- Closes the rear of a robot's base and carries its connections.
- Datum: the robot's middle plane and mounting face.
- Base: opening 86 wide, from 20 to 149 high; flat face 116 wide, from 7 to 162; six M4 threads 50 each side, at heights 16.5, 84.5 and 152.5.
- Main socket, fitted from behind: body Ø38, flange 44 square, four M3 on a 36 square; its plug is Ø46 and stands 112 out.
- Two air unions, M10x1 and M12x1, with nuts 16 and 18 across flats.
- One M4 earth screw.
- Inside: a circuit board 76 x 52 on four M3 spacers, 68 x 44.
- A 100 N tug on the cable must do no harm. Indoors, IP40.
- 1,200 a year.

This is a flat plate with many holes, so it is laser cut from 5052 sheet, deburred and painted.

It measures 115 by 153 mm, just inside the base's face. The board takes the upper half, centred at 118, where it has the full width. The socket sits below it at 50 high and 12 to one side. That leaves a column for the two unions, 42 mm from the socket's centre, with about 10 mm for fingers between plug and union. The earth screw goes above the socket. On the inside, a Ø12 spot round its hole is masked from the paint, so that the earth wire's ring meets bare metal.

The sheet is 3 mm thick. A 100 N tug between screws 100 mm apart gives 2,500 N mm. Even if only 30 mm of width beside the socket hole carries it, the stress is 2,500 / 45 = 56 MPa, well under the alloy's yield. A sideways tug is worse: at the plug's end, 112 mm out, it gives 11,200 N mm. The socket sits 62 mm from the farther screws, so up to 62% of that, 6,900 N mm, bends the panel. With 22 mm of width above the socket hole and 22 mm below it, the stress is 6,900 / 66 = 105 MPa, still under the yield of 5052-H32, about 190 MPa. All parts mount on the panel first, so it comes off with its wiring attached.

The part in build123d (millimetres):

```python
"""Panel, lying flat: x runs across from the robot's middle plane, y up from its mounting face, and z outward."""

from collections import namedtuple
from build123d import *

BOX_HALF = 58
BOX_BOTTOM = 7
BOX_TOP = 162
CLEAR = {2.5: 2.9, 3: 3.4, 4: 4.5, 5: 5.5, 6: 6.6, 8: 9}


def corners(width, height, about=(0, 0)):
    return [(about[0] + u * width / 2, about[1] + v * height / 2) for u, v in ((1, 1), (-1, 1), (-1, -1), (1, -1))]


PANEL_Z = (BOX_BOTTOM + BOX_TOP) / 2
PANEL_SCREWS = [(y, PANEL_Z + z) for y in (-50, 50) for z in (-68, 0, 68)]
MAIN_SOCKET, AIR_INLETS, EARTH_STUD = (-12, 50), [(30, 66), (30, 43)], (-33, 82)
BOARD_Z = 118
BOARD_SCREWS = corners(68, 44)
Plate = namedtuple("Plate", "thickness rim holes slots taps windows", defaults=((), (), (), ()))


def rounded(width, height, radius, about=(0, 0)):
    return [(*p, radius) for p in corners(width, height, about)]


SOCKET_SCREWS = corners(36, 36, MAIN_SOCKET)
SPACER_SCREWS = [(y, BOARD_Z + z) for y, z in BOARD_SCREWS]
PANEL = Plate(3, rounded(2 * BOX_HALF - 1, BOX_TOP - BOX_BOTTOM - 2, 5, (0, PANEL_Z)),
              [(CLEAR[4], PANEL_SCREWS + [EARTH_STUD]), (CLEAR[3], SOCKET_SCREWS + SPACER_SCREWS), (38.5, [MAIN_SOCKET]), (10.4, AIR_INLETS[:1]), (12.4, AIR_INLETS[1:])])


def outline(points, radius=0):
    """A polygon; a third number rounds that corner, and radius rounds all others."""
    with BuildSketch() as sketch:
        Polygon(*[p[:2] for p in points], align=None)
        for p in points:
            if r := p[2] if len(p) > 2 else radius:
                fillet(sketch.vertices().sort_by_distance((*p[:2], 0))[0], r)
    face = sketch.face()
    return face if face.normal_at().Z > 0 else -face


plate = PANEL

with BuildPart() as part:
    with BuildSketch():
        add(outline(plate.rim))
        for d, places in [*plate.holes, *plate.taps]:
            with Locations(places):
                Circle(d / 2, mode=Mode.SUBTRACT)
        for width, travel, places in plate.slots:
            with Locations(places):
                SlotCenterToCenter(travel, width, mode=Mode.SUBTRACT)
    extrude(amount=plate.thickness)

result = part.part
```
